The white plastic body of a robot is made of a front and a rear half that meet along each flank. A part behind each seam must line the halves up and take their screws.

- Each half is 3 mm thick and falls away from the seam by 3° of draft. The gap between them is 0.4 mm.
- The flank is straight from 230 to 1,310 mm above the floor, and leans inward by 7.75° as it rises. The part's middle is at 740.
- M4 screws come from outside, 11 mm to each side of the seam, at the part's middle and 400 mm up and down the flank from it.
- The front half goes on first. The rear half is pushed on later and comes off for service, with no access from inside.
- The part can be seen through the gap.
- 300 a year.

With no hand inside, the threads must be captive. I use a 2 mm strip of 5052-H32 with six 5.4 mm seats for M4 clinch nuts, laser-cut and folded once along its length.

The fold drops each side by 5°. That follows the shells' 3° and leaves 2° over, so the strip's free edge stands inward and leads the rear half on. As the flank is straight, the strip needs no other shaping.

It is 36 mm wide, which puts the nuts' centres 7 mm from the edges and clear of the fold. At 880 mm long it runs 40 mm past the end screws. White powder coat lets the seam's gap show white, not bare metal.

The part in build123d (millimetres):

```python
"""Seam strip. Both halves lie on it; its fold follows their draft and leads the rear half in.

Y runs up the flank and Z points out of the body; the origin is on the fold's outer ridge, at the middle of the length.
"""

import math
from build123d import *

def sin(degrees):
    return math.sin(math.radians(degrees))


def cos(degrees):
    return math.cos(math.radians(degrees))


def tan(degrees):
    return sin(degrees) / cos(degrees)


SIDES = (1, -1)  # the strip's two sides, +x and -x of the fold
CLINCH_HOLE = {3: 4.2, 4: 5.4, 5: 6.4, 6: 8.7}  # seats of self-clinching nuts and standoffs
SEAM_STRIP = (36, 880)
SEAM_STRIP_T = 2
SEAM_FOLD = 5
SEAM_SCREW_VS = (-400, 0, 400)
SEAM_SCREW_Y = 11
HIGH = (Align.CENTER, Align.CENTER, Align.MAX)
STRIP_NUTS = [Pos(0, v) * Rot(0, way * SEAM_FOLD, 0) * Pos(way * SEAM_SCREW_Y, 0) for way in SIDES for v in SEAM_SCREW_VS]  # on the strip's outer faces


def drill(points, d, depth, at=Location()):
    """Holes from the plane of at, down against its z."""
    with Locations(*[at * (p if isinstance(p, Location) else Pos(*p)) for p in points]):
        Cylinder(d / 2, depth, align=HIGH, mode=Mode.SUBTRACT)


def bent(points, t):
    """The section of a strip of thickness t along these corners of its middle line, bent at an inside radius of t."""
    corners = [Vector(*p) for p in points]
    ways = [(b - a).normalized() for a, b in zip(corners, corners[1:])]
    left, right, inside, outside = [], [], [], []
    for corner, a, b in zip(corners, [ways[0], *ways], [*ways, ways[-1]]):
        mitre = Vector(-(a + b).Y, (a + b).X) * (t / 2 / (1 + a.dot(b)))
        left.append(corner + mitre)
        right.append(corner - mitre)
        if turn := round(a.cross(b).Z, 6):
            inside.append(corner + mitre * math.copysign(1, turn))
            outside.append(corner - mitre * math.copysign(1, turn))
    face = Face(Wire.make_polygon(right + left[::-1]))
    for spots, radius in ((inside, t), (outside, 2 * t)):
        face = face.fillet_2d(radius, [v for v in face.vertices() if any((Vector(v) - p).length < 1e-6 for p in spots)])
    return face


(width, length), t = SEAM_STRIP, SEAM_STRIP_T
ridge = -t / 2 / cos(SEAM_FOLD)
edge = ridge - width / 2 * tan(SEAM_FOLD)
with BuildPart() as strip:
    extrude(Plane.XZ * bent([(-width / 2, edge), (0, ridge), (width / 2, edge)], t), length / 2, both=True)
    drill(STRIP_NUTS, CLINCH_HOLE[4], t)

result = strip.part
```
